- Friction plate in the hand-set hinge that aims a drone's camera. Plates are held in turn by the fixed side and by the camera's side, and one screw squeezes the whole stack.
- Datum: the hinge's axis.
- All sit on a 5 mm steel axle. Each is also held by one 3 mm steel pin, parallel to the axle and 9.6 mm from it.
- Eight plates and a 1 mm washer fill 21 mm between a fixed face and the camera's bracket, which can shift 1 mm either way. A ninth lies outside the bracket.
- Clamping force 450 N; ten rubbing faces must hold 5 N·m together.
- The plates are threaded onto pin and axle by hand.
- 540 a year.

Ten faces share 5 N·m, so each face holds 0.5 N·m: 450 N × 0.25 × 4.5 mm. That effective radius needs a disc of 6 mm radius round the axle. From there the outline tapers to a 3 mm radius round the pin.

A plate with two rubbing faces passes 1 N·m to its pin, about 105 N at 9.6 mm. The lead-ins leave 1.9 mm of the hole to bear on the pin; on 3 × 1.9 mm that is 18 MPa, easy for 6061-T6.

Eight plates in 20 mm makes each one 2.5 mm thick. Errors add up through the stack, so both sides are faced to 0.05 mm; eight are then within 0.4 mm, well inside the 1 mm that the bracket allows. That is why they are milled and not just cut from sheet.

The holes are 5.1 and 3.05 mm, with a 0.3 mm lead-in at both ends, so the axle slides through eight plates and into the ninth, and each pin through its own four or five, without catching.

The model, in build123d:

```python
"""Hinge leaf. Faced on both sides, with a lead-in at each end of both holes."""

import math
from build123d import *

CUT = Mode.SUBTRACT
PIN_D = 3
HINGE_R = 6
LEAF_T = 2.5
LEAF_L = 9.6
LEAF_R = 3
AXLE_D = 5
LEAF_LEAD = 0.3


def tapered_bar(a, ra, b, rb):
    """Two circles and the tangents between them, as a face."""
    a, b = Vector(a), Vector(b)
    way = (b - a).normalized()
    lean = (ra - rb) / (b - a).length
    left, right = (way * lean + Vector(-way.Y, way.X) * side * math.sqrt(1 - lean ** 2) for side in (1, -1))
    return Face(Wire([Edge.make_line(a + right * ra, b + right * rb), Edge.make_three_point_arc(b + right * rb, b + way * rb, b + left * rb),
                      Edge.make_line(b + left * rb, a + left * ra), Edge.make_three_point_arc(a + left * ra, a - way * ra, a + right * ra)]))


def plate(outline, holes, windows=()):
    """A flat plate: holes as {diameter: centres}, windows as (x, y, width, length)."""
    with BuildSketch() as sketch:
        add(outline)
        for d, centres in holes.items():
            with Locations(*centres):
                Circle(d / 2, mode=CUT)
        for x, y, w, h in windows:
            with Locations((x, y)):
                RectangleRounded(w, h, min(5, w / 2 - 0.1, h / 2 - 0.1), mode=CUT)
    return sketch.sketch


LEAF_HOLES = ((AXLE_D + 0.1, 0), (PIN_D + 0.05, LEAF_L))  # diameter, x

with BuildPart() as part:
    extrude(plate(tapered_bar((0, 0), HINGE_R, (LEAF_L, 0), LEAF_R), {d: [(x, 0)] for d, x in LEAF_HOLES}), LEAF_T)
    chamfer([edge for face in part.faces().filter_by(Axis.Z) for wire in face.inner_wires() for edge in wire.edges()], LEAF_LEAD)

result = part.part
```
